- Job: keep a small biped's knee from bending backward. The motor also finds its zero here, so the stop must not shift.
- Datum: knee axis, leg straight.
- Shin: a flat front face, 52 mm ahead of the axis, from 22 to 102 mm below it and about 40 mm wide; solid nylon behind.
- Thigh: its end is a drum of radius 50 that turns past. It carries a stop face 24 mm wide, which runs from 50 mm ahead and 1.4 above the axis to 56 ahead and 1.7 above.
- The two must meet 5° past straight.
- Load: 34 N m from the motor, with knocks in landings.
- Needed: four a year, changed by students with a hex key.

The thigh's face lies about 1.7° above level, so this one must lie 3.4° below it to meet at 5°. The block therefore reaches 38 mm up from its screw and ends in a face sloped to match. It stays 2 mm clear of the thigh's drum.

It is 26 mm wide, a little more than its partner, so the whole 24 mm bears. At 54 mm radius the motor pushes with 34 / 0.054 = 630 N. Over 4 x 24 mm that is 6.6 MPa, which printed PA12 bears easily.

The push runs along the shin's face and would shear a screw. A dovetail across the block, 11 mm at the neck, 14 mm at the foot and 4 mm deep, takes it at 630 / (26 x 4) = 6 MPa. The block slides in from the side, and one sunk M3 screw keeps it there.

CAD program (CadQuery, mm):

```python
"""Knee stop. The origin lies on the shin's front face at the screw, 41 mm below the knee axis; x points up and z forward."""

import cadquery as cq

CLEAR = {2.5: 2.9, 3: 3.4, 4: 4.5}  # clearance holes
SINK = {2.5: 5, 3: 6.2, 4: 7.5}  # counterbores
STOP_KEY, STOP_GRIP = (11, 14, 4), 2.5  # a dovetail across the block: neck, foot, depth

STOP_WIDTH = {"Thigh stop": 24, "Hip stop": 20, "Knee stop": 26, "Rear stop": 20, "Ankle stop": 18}


def dovetail(play=0.0):
    neck, foot, depth = STOP_KEY
    return [
        (neck / 2 + play, 0),
        (foot / 2 + play, -depth),
        (-foot / 2 - play, -depth),
        (-neck / 2 - play, 0),
    ]


name = "Knee stop"
profile = [(-8, 0), (37.9, 0), (37.6, 4), (36.5, 7), (-7, 7)]
top = 7

half = STOP_WIDTH[name] / 2
block = (
    cq.Workplane("XZ")
    .polyline(profile)
    .close()
    .extrude(half, both=True)
    .edges("#Y")
    .filter(lambda e: e.BoundingBox().zmin > 1)
    .chamfer(0.8)
)
key = cq.Workplane("XZ").polyline(dovetail()).close().extrude(half, both=True)

result = (
    block.union(key)
    .faces(">Z")
    .workplane(origin=(0, 0, top))
    .cboreHole(CLEAR[3], SINK[3], top - STOP_GRIP)
)
```
